Needed: a removable cover for a hand opening in the sloping hood of a fire robot, through which a fitter reaches the lamp and camera leads.

- The opening is 90 × 140 mm with 8 mm corners, in 3 mm steel sheet.
- Four M4 threads surround it, at ±55 mm along its short side and ±80 mm along its long side, measured from its centre.
- The screws are 8 mm long under their heads.
- The bay below has its own drains, so the cover needn't be watertight. It must keep out hose jets and debris.
- A hand leaning on the middle presses with 200 N.
- Annual quantity 60.

Since the bay drains itself, a flat plate without a gasket will do. It is laser-cut from 2 mm S235 and needs no folding.

At 130 × 180 mm it laps the opening by 20 mm all round. The screw holes then fall in the middle of that lap, 10 mm from the opening and 10 mm from the plate's edge. They are 4.5 mm, which gives the M4 screws some float. The corners are rounded to 4 mm for the fitter's hands.

For the 200 N push I count a strip 90 mm wide across the 90 mm span: 200 × 90 / 4 / (90 × 2² / 6) = 75 MPa, a third of yield. The 8 mm screws keep 6 mm for the hood and its threads.

The model, in build123d:

```python
"""Nose hatch. x runs up the slope from the hood's front edge, so the opening's centre is at (92, 0); the underside, at z = 0, lies on the hood."""

from functools import cache
from build123d import *

SIDES = (-1, 1)
CLEAR = {3: 3.4, 4: 4.5, 5: 5.5, 6: 6.6, 8: 9, 10: 11, 12: 13.5, 16: 17.5}  # ISO 273 medium
HATCH_AT, HATCH = 92, (130, 180)
HATCH_SCREWS = [(HATCH_AT + u * 55, v * 80) for u in SIDES for v in SIDES]


def outline(corners):
    """A face through corners (x, y), or (x, y, radius) where one is rounded."""
    face = Face(Wire.make_polygon([c[:2] for c in corners]))
    for corner in corners:
        if len(corner) > 2:
            face = face.fillet_2d(corner[2], [face.vertices().sort_by_distance(corner[:2])[0]])
    return face


def holes(face, spots, d, depth, mouth=None, core=None):
    """Holes down from a plane or place. mouth: a countersink's diameter; core: (diameter, depth) of a narrower drilling below."""
    corners = [(0, 0), ((mouth or d) / 2, 0)] + ([(d / 2, (d - mouth) / 2)] if mouth else []) + [(d / 2, -depth)]
    corners += [(core[0] / 2, -depth), (core[0] / 2, -core[1]), (0, -core[1] - 0.3 * core[0])] if core else [(0, -depth)]
    tool = Solid.revolve(Plane.XZ * outline(corners), 360, Axis.Z)
    add([tool.moved(Location(face) * Pos(*spot)) if isinstance(face, Plane) else tool.moved(face * Pos(*spot)) for spot in spots], mode=Mode.SUBTRACT)


def level(z):
    return Plane.XY.offset(z)


@cache
def make_nose_hatch():
    with BuildPart() as part:
        with BuildSketch(), Locations((HATCH_AT, 0)):
            RectangleRounded(*HATCH, 4)
        extrude(amount=2)
        holes(level(2), HATCH_SCREWS, CLEAR[4], 2)
    return part.part


result = make_nose_hatch()
```
